- Four links push up the table of a 1000 kg lift, each from the tip of a swinging arm.
- Datum: the lower pin. The upper pin is 110 mm above it.
- Both pins are 16 mm and run in bought dry bushes, 18 mm outside and 12 mm long, pressed into the link.
- At each end the link stands in a fork with a 14 mm gap.
- The table's underside lies 29 mm above the upper pin.
- Load: 2.7 kN of compression each when shared evenly; allow 5 kN for a badly placed load.
- The link leans 3.3 degrees at most during a stroke.
- 2400 a year, for dry indoor use without greasing.

The link is a short strut, so I start from the bushes. They are 12 mm long, which suggests 12 mm plate. Even rolled 8 % over, it measures 13 mm and passes the 14 mm forks, so the faces need no machining.

Eyes of 18 mm radius leave 9 mm of steel round each bush, and 11 mm below the table. The shank is 22 mm wide: 5000/(22 x 12) is 19 MPa, and so short a strut will not buckle. The bushes see 5000/(16 x 12) = 26 MPa. Rounded corners lead the shank into the eyes.

It is S355, laser-cut, with both holes reamed to 18 mm. A 0.5 mm lead-in on each face lets the thin bushes start straight. Zinc protects the outside, and the bores are masked to keep the press fit.

The part in CadQuery (millimetres):

```python
"""Lift link, drawn lying flat: the lower pin's axis is z, and the upper pin lies toward +x."""

import math

import cadquery as cq

THICK = 12
LINK = 110
PIN_BUSH = 18
EYE = 18
LEAD_IN = 0.5


def dog_bone(length, eye, width, blend=15):
    half = width / 2
    # centre of the blend arc beside the lower eye, and where it meets the eye
    bx, by = math.sqrt((eye + blend) ** 2 - (half + blend) ** 2), half + blend
    tx, ty = bx * eye / (eye + blend), by * eye / (eye + blend)
    return (
        cq.Workplane("XY")
        .moveTo(bx, half)
        .lineTo(length - bx, half)
        .tangentArcPoint((length - tx, ty), relative=False)
        .threePointArc((length + eye, 0), (length - tx, -ty))
        .tangentArcPoint((length - bx, -half), relative=False)
        .lineTo(bx, -half)
        .tangentArcPoint((tx, -ty), relative=False)
        .threePointArc((-eye, 0), (tx, ty))
        .tangentArcPoint((bx, half), relative=False)
        .close()
    )


# Reamed holes through the plate, with a lead-in on both faces.
result = (
    dog_bone(LINK, EYE, 22)
    .extrude(THICK)
    .faces(">Z")
    .workplane(origin=(0, 0, THICK))
    .pushPoints([(0, 0), (LINK, 0)])
    .hole(PIN_BUSH)
    .edges("%CIRCLE")
    .edges(cq.selectors.RadiusNthSelector(0))
    .chamfer(LEAD_IN)
)
```
